Hot gas must be turned and sped up before it meets the first turbine wheel. We need the fixed ring that does this, 24 a year. Positions run aft from the turbine casing's front face.

- Gas: 5.5 kg/s at 840 °C and 7.3 bar. It twists the ring with about 280 N m.
- It arrives between two liner walls. The outer is 238.4 mm across outside and ends at −16 mm; the inner has a 132 mm bore and ends at −26 mm. Each may grow aft by 2 mm.
- It leaves to blades between 88 and 112 mm radius, which start at 21 mm.
- The casing's bore is 286 mm, with a shoulder at 8 mm; the next ring starts at 18 mm. An M6 pin at the top, at 13 mm, reaches in to 138.5 mm radius.
- A fixed bearing tube, 98 mm across, runs through the middle to 5 mm. Little air may leak along it.

Thirty-two vanes between two bands would need 64 joints in the hottest gas, so I cast the ring in one piece by lost wax. Nickel alloy 625 keeps useful strength at 840 °C; its creep life is to be tested.

The bands narrow the passage from about 50 mm to 24 mm, and lead the gas from the liner to the blades. The vanes have a 19 mm chord, close to their 19.6 mm spacing at mid-height, and stand at 42°. They are 3 mm thick with 1.2 mm edges, which the casting can fill.

Each band starts with a slip seat that overlaps its liner wall by 6 mm and leaves 2 mm for growth.

A 10 mm flange sits between the casing's shoulder and the next ring. The pin stops it from turning: 280 / 0.14 = 2 kN, or about 75 MPa on the pin's 4.4 mm of engagement. The inner diaphragm clears the bearing tube by 0.3 mm, which limits the leak.

CAD program (CadQuery, mm):

```python
"""Turbine nozzle 1."""

import cadquery as cq

PLAY = 0.05  # on the radius, between the flange and the casing's bore
CAST_EDGE = 0.5  # half the thinnest edge that the casting fills
SUMP_R = 49
LINER_OUTER_R, LINER_INNER_R, LINER_SHEET = 118, 66, 1.2
TURBINE_BORE_R = 143
NOZZLE_PIN_X = 13


def clocks(number, first=0):
    return [first + k * 360 / number for k in range(number)]


def turn(points):
    """Revolves a section about X; a third number rounds its corner."""
    corners = [p[:2] for p in points]
    sketch = cq.Sketch().polygon([*corners, corners[0]])
    for u, v, radius in (p for p in points if len(p) == 3):
        sketch = sketch.reset().vertices(cq.selectors.NearestToPointSelector((u, v, 0))).fillet(radius)
    return cq.Workplane("XY").placeSketch(sketch.reset()).revolve(360, (0, 0, 0), (1, 0, 0))


def blade(x, r0, r1, chord, thick, camber, stagger, edge=CAST_EDGE):
    """A blade of two arcs with blunt edges, between two radii."""
    edge = max(thick / 5, edge)
    return (
        cq.Workplane("XY", origin=(x, 0, r0))
        .transformed(rotate=(0, 0, stagger))
        .moveTo(chord / 2, edge)
        .threePointArc((0, camber + thick / 2), (-chord / 2, edge))
        .lineTo(-chord / 2, -edge)
        .threePointArc((0, camber - thick / 2), (chord / 2, -edge))
        .close()
        .extrude(r1 - r0)
    )


STATOR_FIT_R, OUTER_SLIP_R, INNER_SLIP_R = TURBINE_BORE_R - PLAY, LINER_OUTER_R + LINER_SHEET + 0.2, LINER_INNER_R - 0.2

outer = turn(
    [(-22, OUTER_SLIP_R), (-14, OUTER_SLIP_R), (-14, 117.5), (0, 112), (18, 112), (18, STATOR_FIT_R), (8, STATOR_FIT_R), (8, 116, 2), (0, 116),
     (-13, 122.5), (-22, 122.5)]
)
inner = turn(
    [(-32, SUMP_R + 0.3), (-32, INNER_SLIP_R), (-24, INNER_SLIP_R), (-24, 68), (0, 88), (18, 88), (18, 84.5), (2, 84.5, 3), (-24, 62),
     (-28, 62, 1), (-28, SUMP_R + 0.3)]
)

x, r0, r1, chord, number = 9, 86, 114, 19, 32
one = blade(x, r0, r1, chord, 3, 2, -42)
blades = cq.Workplane("XY").newObject(
    [one.val().rotate(cq.Vector(0, 0, 0), cq.Vector(1, 0, 0), a) for a in clocks(number)]
)

pin = cq.Workplane("XY", origin=(NOZZLE_PIN_X, 0, TURBINE_BORE_R)).circle(6.2 / 2).extrude(-5.5)

result = outer.union(inner).union(blades).cut(pin)
```
